- Four pins connect the swinging arms of a small lift to the links that keep them in step. Yearly need: 2,000.
- Arm: S355 plate, 12 mm thick, bored 15 mm. Its outer face is the datum.
- Link: 8 mm thick, with its near face 3 mm from the datum. It holds a dry bush of 15 mm bore whose 1 mm flange points at the arm.
- The link must stay on, with about 0.2 mm of play each way, and come off for service.
- One of the four is also the target of a proximity sensor. The sensor's face lies 15.5 mm from the datum, and its range is 2 mm.
- Behind the arm nothing may stick out.
- Load: up to 5 kN along the link, through a swing of 68 degrees, for 600,000 lifts without grease.

Behind the arm there is no room for a nut or head, so the pin is pressed in from the front. Its root is 15.04 mm across for the 15 mm bore and 11.5 mm long, which ends it inside the plate. A 21 mm collar stops it. The collar is 1.8 mm high and so leaves 0.2 mm to the bush's flange.

The link runs on 14.96 mm. The 5 kN act 7 mm from the arm, so the pin bends with 35 N m, or 106 MPa at the arm's face; the bush sees 5000 / (15 x 8) = 42 MPa. The steel is 42CrMo4, turned, hardened and ground, so that the dry lining runs on a smooth, hard face.

A circlip holds the link. Its groove starts at 11.2 mm, 0.2 mm past the link. The pin ends at 14 mm, which puts it 1.5 mm from the sensor, within its range.

CAD program (CadQuery, mm):

```python
"""Arm pin."""

import cadquery as cq

LEAD = 0.5  # lead-in of bores and shaft ends
RUN = 0.04  # play of a journal in its bush
END_PLAY = 0.2
ARM_T = 12
ARM_PIN_D = 15
LINK_T = 8
LINK_GAP = 3
ARM_PIN_END = LINK_GAP + LINK_T + 3


def turned(*profile):
    """Revolves radius and height points about z."""
    return cq.Workplane("XZ").polyline(profile).close().revolve(360, (0, 0), (0, 1))


ARM_PIN_GROOVE = (14.3, LINK_GAP + LINK_T + END_PLAY, 1.1)  # DIN 471, 15 x 1: diameter, start, width
ARM_PIN_COLLAR, ARM_PIN_ROOT, ARM_PIN_PRESS = (21, LINK_GAP - 1 - END_PLAY), ARM_T - 0.5, 0.04


def make_arm_pin(root=ARM_PIN_ROOT, collar_d=ARM_PIN_COLLAR[0]):
    """Pressed in below z = 0, up to its collar."""
    seat_r, r, collar = (ARM_PIN_D + ARM_PIN_PRESS) / 2, (ARM_PIN_D - RUN) / 2, ARM_PIN_COLLAR[1]
    groove, z, wide = ARM_PIN_GROOVE
    return turned(
        (0, -root), (seat_r - LEAD, -root), (seat_r, LEAD - root), (seat_r, 0),
        (collar_d / 2, 0), (collar_d / 2, collar), (r, collar), (r, z),
        (groove / 2, z), (groove / 2, z + wide), (r, z + wide),
        (r, ARM_PIN_END - LEAD), (r - LEAD, ARM_PIN_END), (0, ARM_PIN_END),
    )


result = make_arm_pin()
```
